- The end wall of a mobile robot's body. The same cover must serve both ends, though only one has a camera.
- Datum: the robot's centre line and the floor; "out" is from the robot's middle.
- The corner covers' edges are 310 mm to each side: 800 mm out from 136 to 358 mm up, then sloping to 700 mm out at 385 mm up.
- M5 nuts: three in a plate 383.5 mm up, 665 mm out, at 0 and ±300 mm; two in a ledge, underside 137.5 mm up, 785 mm out, at ±120 mm.
- Camera: lenses over 74 mm, 300 mm up on the centre line, screws 110 mm apart.
- Two lamps, 136 × 58 mm, at ±206 mm and 190.5 mm up, each held at two points 124 mm apart.
- A coloured cap outside, on M4 studs at ±110 mm (240 up) and ±270 mm (330 up).
- 300 a year, indoors.

One blank for both ends is worth more than a tidy one: it doubles the batch and halves the spares. Every cover therefore has the camera's 90 × 24 mm window and its two screw holes. At the end without a camera, the cap outside hides them.

The cover is 1.5 mm DC01 sheet, laser-cut, bent three times and powder coated. An upright wall, a sloping shoulder and a top flange follow the corner covers' edges, with 0.5 mm seams instead of welds. At the upright corners, where square-cut edges meet at 45°, the seam opens to 1.6 mm on the outside; along the shoulder, to 0.9 mm. The top flange reaches in to 648 mm, past the screws at 665. The 25 mm bottom flange stops 6 mm short of each corner.

Four 7 mm slots let each lamp shine out.

The M5 holes are 6.6 mm, to take up bending errors. Camera and cap sit in 4.5 mm holes, because they should stay aligned with the window.

CAD program (CadQuery, mm):

```python
"""End cover."""

import math
import cadquery as cq

HALF_L = 800
WALL_LOW, WALL_HIGH, TOP = 136, 358, 385
TOP_X, TOP_Y, TOP_CORNER = 700, 350, 40
COVER_T, SEAM = 1.5, 0.5  # the corners of the covers stay open seams, not welded and dressed
END_FLANGE_X = 648
FLANGE_Y, RETURN = TOP_Y - TOP_CORNER, 25
CAP_STUDS = [(y * s, z) for y, z in ((110, 240), (270, 330)) for s in (1, -1)]
LAMP_Y = 206
LAMP_Z = 190.5
SLOT_H, SLOT_PITCH = 7, 13
END_SLOTS = (92, 78, 64, 50)
LAMP_STUDS = 124
CAMERA_Z, CAMERA_WINDOW, CAMERA_SCREWS = 300, (90, 24), 110
END_SCREWS = [(665, y) for y in (-300, 0, 300)]
LOW_SCREW_IN = 15
LOW_END_SCREW_Y = 120
CLEAR = {3: 3.4, 4: 4.5, 5: 5.5, 6: 6.6, 8: 9, 10: 11}
WIDE = {4: 5.5, 5: 6.6, 6: 7.5}  # holes that take up the stray of welded and bent pieces

LAMP_PINS = [(s * LAMP_Y + x, LAMP_Z) for s in (-1, 1) for x in (-LAMP_STUDS / 2, LAMP_STUDS / 2)]
CAMERA_PINS = [(-CAMERA_SCREWS / 2, CAMERA_Z), (CAMERA_SCREWS / 2, CAMERA_Z)]
END_LEDGE = [(HALF_L - LOW_SCREW_IN, s * LOW_END_SCREW_Y) for s in (-1, 1)]

# the shoulder slopes between the wall and the top flange
RISE, RUN = TOP - WALL_HIGH, HALF_L - TOP_X
SLOPE = math.atan2(RISE, RUN)
WALL_BEND = math.tan((math.pi / 2 - SLOPE) / 2)  # set-back of a bend per unit of radius
TOP_BEND = math.tan(SLOPE / 2)

# half widths, set back to a seam beside the corner covers
WALL_HALF = FLANGE_Y - COVER_T * math.tan(math.radians(45) / 2) - SEAM / 2
SHOULDER_HALF = FLANGE_Y - COVER_T * math.tan(math.atan2(RISE, math.hypot(RUN, RISE)) / 2) - SEAM / 2
TOP_HALF = FLANGE_Y - SEAM / 2
LEDGE_HALF = FLANGE_Y - 6


def trim(x, z, way, half):
    """Cutters for both ends of the sheet that lies beyond a bend line, along `way`."""
    return (
        cq.Workplane(cq.Plane(origin=(x, 0, z), xDir=(0, 1, 0), normal=way))
        .pushPoints([(-half - 5, 0), (half + 5, 0)])
        .rect(10, 600)
        .extrude(300)
    )


# bent sheet: bottom flange, wall, shoulder and top flange
outer = [(HALF_L, WALL_LOW), (HALF_L, WALL_HIGH), (TOP_X, TOP)]
inner = [
    (TOP_X - COVER_T * TOP_BEND, TOP - COVER_T),
    (HALF_L - COVER_T, WALL_HIGH - COVER_T * WALL_BEND),
    (HALF_L - COVER_T, WALL_LOW + COVER_T),
]
body = (
    cq.Workplane("XZ")
    .polyline(
        [(HALF_L - RETURN, WALL_LOW), *outer, (END_FLANGE_X, TOP)]
        + [(END_FLANGE_X, TOP - COVER_T), *inner, (HALF_L - RETURN, WALL_LOW + COVER_T)]
    )
    .close()
    .extrude(TOP_HALF, both=True)
)
for corners, radius in ((outer, 2 * COVER_T), (inner, COVER_T)):
    for x, z in corners:
        body = body.edges(cq.selectors.NearestToPointSelector((x, 0, z))).fillet(radius)

# ends of the shoulder, the wall and the bottom flange
back = 2 * COVER_T * WALL_BEND
body = (
    body.cut(trim(TOP_X - 2 * COVER_T * TOP_BEND, TOP, (1, 0, 0), SHOULDER_HALF))
    .cut(
        trim(
            HALF_L - back * math.cos(SLOPE),
            WALL_HIGH + back * math.sin(SLOPE),
            (RUN, 0, -RISE),
            WALL_HALF,
        )
    )
    .cut(trim(HALF_L, WALL_LOW + 2 * COVER_T, (0, 0, -1), LEDGE_HALF))
)


def on_wall():
    return cq.Workplane("YZ", origin=(HALF_L, 0, 0))


# four slots for each lamp, square and flush at the end toward the corner
square_ends = []
for outward in (-1, 1):
    for k, length in enumerate(END_SLOTS):
        z = LAMP_Z + (k - 1.5) * SLOT_PITCH
        y = outward * (LAMP_Y + (END_SLOTS[0] - length) / 2)
        body = body.cut(on_wall().pushPoints([(y, z)]).slot2D(length, SLOT_H).extrude(-COVER_T))
        square_ends.append((outward * (LAMP_Y + END_SLOTS[0] / 2 - SLOT_H), z))
for y, z in square_ends:
    square_end = (
        on_wall().pushPoints([(y, z)]).rect(2 * SLOT_H, SLOT_H).extrude(-COVER_T).edges("|X").fillet(1)
    )
    body = body.cut(square_end)

# the holes into which the lamps' M3 studs are pressed
body = body.cut(on_wall().pushPoints(LAMP_PINS).circle(3 / 2).extrude(-COVER_T))

# camera window, camera screws and cap studs
camera_window = (
    on_wall().pushPoints([(0, CAMERA_Z)]).rect(*CAMERA_WINDOW).extrude(-COVER_T).edges("|X").fillet(8)
)
body = body.cut(camera_window).cut(
    on_wall().pushPoints(CAMERA_PINS + CAP_STUDS).circle(CLEAR[4] / 2).extrude(-COVER_T)
)

# screws in the top and bottom flanges
body = body.cut(
    cq.Workplane("XY", origin=(0, 0, TOP)).pushPoints(END_SCREWS).circle(WIDE[5] / 2).extrude(-COVER_T)
).cut(
    cq.Workplane("XY", origin=(0, 0, WALL_LOW)).pushPoints(END_LEDGE).circle(WIDE[5] / 2).extrude(COVER_T)
)

result = body
```
